Side a of a solenoid valve is marked by a grey cable plug, and we need 50,000 of its housings a year, with as many in black. Measured up from the rim, which presses on a gasket with a 27.5 mm square pocket, the housing covers a contact carrier 24 mm square and 14.5 mm high (terminals to 18.8 mm, a 6.9 mm collar round the screw), whose 5 mm wide latch hooks outward at 9.8 mm on the cable's side; a central M3 screw with a 5.6 x 2.4 mm head on a 7 x 0.5 mm sealing washer must clamp housing and carrier to the coil, with the washer's seat at 23.8 mm. The cable, 8 to 10 mm thick, leaves sideways through a 16.8 mm grommet pressed by a Pg 11 nut with a 10 mm shank; coolant calls for IP65, and there is 38 mm of height.

The housing has to keep coolant out, hold the carrier and take the pull of one screw and one gland. Glass-filled polyamide is stiff enough for that and can be moulded in either colour, with the gland's thread formed on a core that unscrews.

The box is 27.5 mm square with 1.6 mm walls, so the carrier has 0.15 mm of play a side at the rim. A central boss comes down to 14.5 mm and lands on the carrier, so the screw clamps both. Its head and washer take 2.9 mm of a well 3.7 mm deep and stay below the top.

The barrel's thread is 10.5 mm deep, for the nut's 10 mm shank. Behind it the bore narrows from 16.9 to 12.6 mm, which clears a 10 mm cable and gives the grommet a shoulder.

The lower edge of that 12.6 mm hole is 9.2 mm above the rim, and 9.7 mm at the latch's corners. The latch hooks over it, so the wall needs no window that could leak. The two sides carry shallow ribbed panels.

The model, in CadQuery:

```python
"""Grey plug housing."""

import cadquery as cq

DRAFT = 0.6
GASKET_H = 5
GASKET_T = 1.8
PLUG_W, PLUG_H, PLUG_R, PLUG_EDGE_R = 27.5, 27.5, 2.2, 1.2
PLUG_WALL, BOSS_D = 1.6, 6.4
SCREW_WELL_D = 7.2
WELL_Z = PLUG_H - 3.7
SCREW_HOLE_D = 3.3
PANEL_W, PANEL_H, PANEL_Z, PANEL_DEPTH = 18, 14.5, 16.5, 0.4
PANEL_RIBS = [(-5.2, 15), (-3.2, 11), (3.2, 11), (5.2, 15)]  # height from the panel's middle, length
TAG_W, TAG_H = 9.5, 7.5
ENTRY_Z, ENTRY_D, ENTRY_X = 15.5, 22, 29
GLAND_THREAD = 18.6
GLAND_THREAD_DEPTH = 10.5
GLAND_BORE = 12.6
GROMMET_D = 16.8
GROMMET_X = 14
CARRIER_H = 14.5


def half_section(points):
    """The closed outline between (x, diameter) points, to revolve about x."""
    return cq.Workplane("XZ", origin=(0, 0, ENTRY_Z)).polyline([(x, d / 2) for x, d in points]).close()


outline = cq.Sketch().rect(PLUG_W, PLUG_W).vertices().fillet(PLUG_R).reset()
housing = (
    cq.Workplane("XY")
    .placeSketch(outline)
    .extrude(PLUG_H, taper=DRAFT)
    .faces(">Z")
    .edges()
    .fillet(PLUG_EDGE_R)
)

entry = (
    cq.Workplane("YZ", origin=(PLUG_W / 2 - PLUG_WALL, 0, 0))
    .center(0, ENTRY_Z)
    .circle(ENTRY_D / 2 + 0.1)
    .extrude(ENTRY_X - PLUG_W / 2 + PLUG_WALL, taper=DRAFT)
)
housing = housing.union(entry).faces(">X").edges().fillet(0.8)

inside = cq.Sketch().rect(PLUG_W - 2 * PLUG_WALL, PLUG_W - 2 * PLUG_WALL).vertices().fillet(0.8).reset()
cavity = cq.Workplane("XY").placeSketch(inside).extrude(PLUG_H - PLUG_WALL, taper=DRAFT)
housing = housing.cut(cavity).faces("|Z").faces(">Z[-2]").edges().fillet(0.4)

boss = (
    cq.Workplane("XZ")
    .polyline([
        (0, CARRIER_H),
        (BOSS_D / 2, CARRIER_H),
        (BOSS_D / 2 + 0.2, WELL_Z - PLUG_WALL),
        (SCREW_WELL_D / 2 + PLUG_WALL - 0.1, WELL_Z - PLUG_WALL),
        (SCREW_WELL_D / 2 + PLUG_WALL, PLUG_H - 1),
        (0, PLUG_H - 1),
    ])
    .close()
    .revolve(360, (0, 0, 0), (0, 1, 0))
)
housing = housing.union(boss)
for d, z in ((SCREW_HOLE_D, CARRIER_H), (SCREW_WELL_D, WELL_Z)):
    housing = housing.cut(
        cq.Workplane("XY", origin=(0, 0, z)).circle(d / 2).extrude(PLUG_H - z, taper=-DRAFT)
    )

thread_x = ENTRY_X - GLAND_THREAD_DEPTH
gland = half_section([
    (BOSS_D + 3, 0),
    (BOSS_D + 3, GLAND_BORE),
    (GROMMET_X, GLAND_BORE),
    (GROMMET_X, GROMMET_D + 0.1),
    (thread_x, GROMMET_D + 0.3),
    (thread_x, GLAND_THREAD),
    (ENTRY_X, GLAND_THREAD),
    (ENTRY_X, 0),
]).revolve(360, (0, 0, 0), (1, 0, 0))
housing = housing.cut(gland)

panel = (
    cq.Sketch()
    .push([(0, PANEL_Z)])
    .rect(PANEL_W, PANEL_H)
    .reset()
    .vertices()
    .fillet(1.5)
    .reset()
)
for z, length in PANEL_RIBS:
    panel = panel.push([(0, PANEL_Z + z)]).slot(length - 0.8, 0.8, mode="s").reset()

side = cq.Workplane(
    cq.Plane(origin=(0, -PLUG_W / 2, 0), xDir=(1, 0, 0), normal=(0, -1, 0)).rotated((-DRAFT, 0, 0))
)
recess = side.placeSketch(panel).extrude(PANEL_DEPTH, both=True)
tag = (
    side.center(0, (TAG_H + GASKET_H - GASKET_T) / 2)
    .rect(TAG_W, TAG_H - GASKET_H + GASKET_T)
    .extrude(PANEL_DEPTH, both=True)
)
for turn in (0, 180):
    for tool in (recess, tag):
        housing = housing.cut(tool.rotate((0, 0, 0), (0, 0, 1), turn))

result = housing
```
